- Job: soften and sense contact round the rear of a 100 kg hospital robot that reverses at up to 1.04 m/s (54 J).
- Datum: floor, and the robot's centreline; y runs backward.
- It sits on an upright sheet skirt. The skirt's outside runs from (±275, 91.5) round corners of 135 mm radius to a straight back at y = 233.5.
- A contact strip, 16 high and 3 thick, lies against the skirt, centred 130 above the floor. It starts at y = 101.5 on both sides. Its lead passes through the skirt at x = -55.
- The joint with the front bumper lies at y = 91.5.
- A hard tier below reaches up to 118.4 and stands 31 out from the skirt. An upright surface must not touch it first.
- Room: up to 60 out from the skirt, up to 300 above the floor.
- Wiped daily with disinfectant.
- 100 a year.

The piece has to squeeze the strip wherever it is touched, so I make it one soft roll of self-skinning foam, poured over the strip in a two-part mould. The skin takes the wiping.

The roll is fullest at 130 mm, level with the strip, where it stands the full 60 mm out. That is 29 mm beyond the hard tier and leaves 57 mm of foam in front of the strip. It starts at 119, which leaves 0.6 mm over the tier, and tapers to 1.8 mm at 156.

A roll that stands 36 mm out leads the tier by only 5 mm, too few to soften a blow. Against a wall at full speed the hard tier would strike after 5 ms, and to take up 54 J before that the foam would have to push with 11 kN on average. Over 29 mm it is 1.9 kN. The wall meets the straight back, 280 mm wide, over some 20 mm of the roll's height on average. I therefore choose a firm grade of foam, which resists with about 0.3 MPa while it is squeezed to half its depth.

I ask the front bumper's designer for the same roll, 60 mm out at 130; at 36 mm it would leave a step of 24 mm at the joint. The robot becomes 670 mm wide over the rolls, 48 more than at 36, which the lead engineer has to allow for.

The mould parts at the fullest height. From there the back has 0.6° of draft each way and the ends 1°. The back therefore stands off the skirt by 0.3 mm at most, which the adhesive fills. The ends stop 0.3 mm short of the joint with the front bumper.

The part in FreeCAD (millimetres):

```python
"""Bumper rear."""

import math
import FreeCAD as App
import Part
from FreeCAD import Vector

SEAM = 0.6  # gap between covers
DRAFT = 1
RIB_DRAFT = 0.6
NOSE_Y = -432
PLAN = [(110, 50), (820, 87), (135, 180)]  # nose, flank and rear corner: radius, heading at its end
ROLL = [(52, 119), (58, 123), (60, 130), (35, 147), (1.8, 156)]  # the bumper's upper roll: stand-out from the skirt, height
RIBBON = (16, 3)  # the contact strips in the bumper


def sin(degrees):
    return math.sin(math.radians(degrees))


def cos(degrees):
    return math.cos(math.radians(degrees))


def tan(degrees):
    return math.tan(math.radians(degrees))


def flip(point):
    """The point's mirror image on the other side of the middle."""
    return Vector(-point.x, point.y, point.z)


def plan(inset=0.0, z=0.0):
    """A symmetric outline of tangent arcs, drawn in by inset: the base's pointed arch."""
    right, left = [], []
    at, heading = Vector(0, NOSE_Y + inset, z), 0
    for radius, to in PLAN:
        r = radius - inset
        centre = at + Vector(-sin(heading), cos(heading), 0) * r
        middle, end = [centre + Vector(sin(a), -cos(a), 0) * r for a in ((heading + to) / 2, to)]
        if heading:
            right = right + [Part.Arc(at, middle, end).toShape()]
            left = [Part.Arc(flip(end), flip(middle), flip(at)).toShape()] + left
        else:
            right = [Part.Arc(flip(end), at, end).toShape()]
        at, heading = end, to
    back = Part.LineSegment(at, flip(at)).toShape()
    return Part.Wire(right + [back] + left)


REAR_Y = max(plan().Vertexes, key=lambda v: v.X).Y  # skirts and bumper part where flank and rear corner meet
CREST, CREST_Z = max(ROLL)


def make_ribbon():
    """A strip switch at the back of the bumper's roll, which a touch anywhere squeezes against the skirt."""
    strip = Part.Face(plan(-RIBBON[1], CREST_Z - RIBBON[0] / 2)).extrude(Vector(0, 0, RIBBON[0]))
    return strip.common(Part.makeBox(800, 400, 200, Vector(-400, REAR_Y + 10, 0)))


bottom, top = ROLL[0][1], ROLL[-1][1]
outside = [[plan(-out, z) for out, z in ROLL[k:k + 3]] for k in (0, 2)]
room = [plan(-abs(z - CREST_Z) * tan(RIB_DRAFT), z) for z in (bottom, CREST_Z, top)]
end = [Vector(-400, REAR_Y + SEAM / 2 + abs(z - CREST_Z) * tan(DRAFT), z) for z in (0, CREST_Z, 200)]
end += [Vector(-400, -500, 200), Vector(-400, -500, 0)]

lower, upper = [Part.makeLoft(sections, True, False) for sections in outside]
foam = lower.fuse(upper)
foam = foam.cut(Part.makeLoft(room, True, True))
foam = foam.cut(Part.Face(Part.makePolygon(end + end[:1])).extrude(Vector(800, 0, 0)))
foam = foam.cut(make_ribbon())

result = foam
Part.show(result)
```
